I need the hand clamp that stops a grinder's spindle sleeve from creeping. The sleeve is steel, 45 mm across, and slides lengthwise in an iron housing. Taking the top of the sleeve as zero, a tapped M6 hole runs square to it, from the sleeve up to the housing's outer face at 13.5 mm. Your part works through that hole and presses on the sleeve.

It must hold the sleeve against 30 N along its axis. People set it by finger, with about 0.5 N m, many times a day and with grit about. Above the housing nothing limits the room. We need 1,000 a year, one per machine.

A screw worked by finger needs a grip and enough thread, so this is one turned piece: an M6 shank 25.5 mm long under a knurled head 20 mm across and 7 high. With a 4 mm brass pad between tip and sleeve, the head stands 16 mm above the iron. Fingers get under it, and it can't bottom before it clamps.

At 0.5 N m the thread presses with about 0.5 / (0.2 x 0.006) = 420 N. The sleeve rubs at the pad and on the far side of its bore, so with friction of 0.15 it holds 2 x 0.15 x 420 = 125 N, four times what is asked.

Free-cutting steel is strong enough for that, and it turns, knurls and threads from bar in one chucking. Satin chrome keeps a handled part from rusting. The tip is chamfered 0.75 mm to start in the hole.

The pad is there because a bare chromed tip would turn on the sleeve at every clamping, and with grit under it score the steel and raise burrs that drag in the bore. Brass is softer than the sleeve, and wears in its place. The pad lies loose in the hole ahead of the screw, and goes in after the sleeve. At 4.8 mm across it passes the thread, whose core is at least 4.9 mm wide, and at 4 mm long it leaves the screw 13.5 - 4 = 9.5 mm of thread.

The pad is a piece of its own, so I ask the lead engineer to put it on the machine's parts list, one to each screw: free-cutting brass, 4.8 mm across and 4 mm long, with its edges broken by 0.3 mm.

The part in CadQuery (millimetres):

```python
"""Quill clamp screw. It presses on the sleeve through a loose brass pad, 4.8 x 4, which is a piece of its own."""

import cadquery as cq

PITCH = {2: 0.4, 3: 0.5, 4: 0.7, 5: 0.8, 6: 1, 8: 1.25, 10: 1.5, 16: 1.5}

d = 6
length = 25.5
head_d = 20
head_h = 7

head = (
    cq.Workplane("XY", origin=(0, 0, length))
    .circle(head_d / 2)
    .extrude(head_h)
    .edges("%CIRCLE")
    .chamfer(0.8)
)

screw = (
    cq.Workplane("XY")
    .circle(d / 2)
    .extrude(length + 1)
    .faces("<Z")
    .edges()
    .chamfer(0.75 * PITCH[d])
    .union(head)
)

result = screw
```
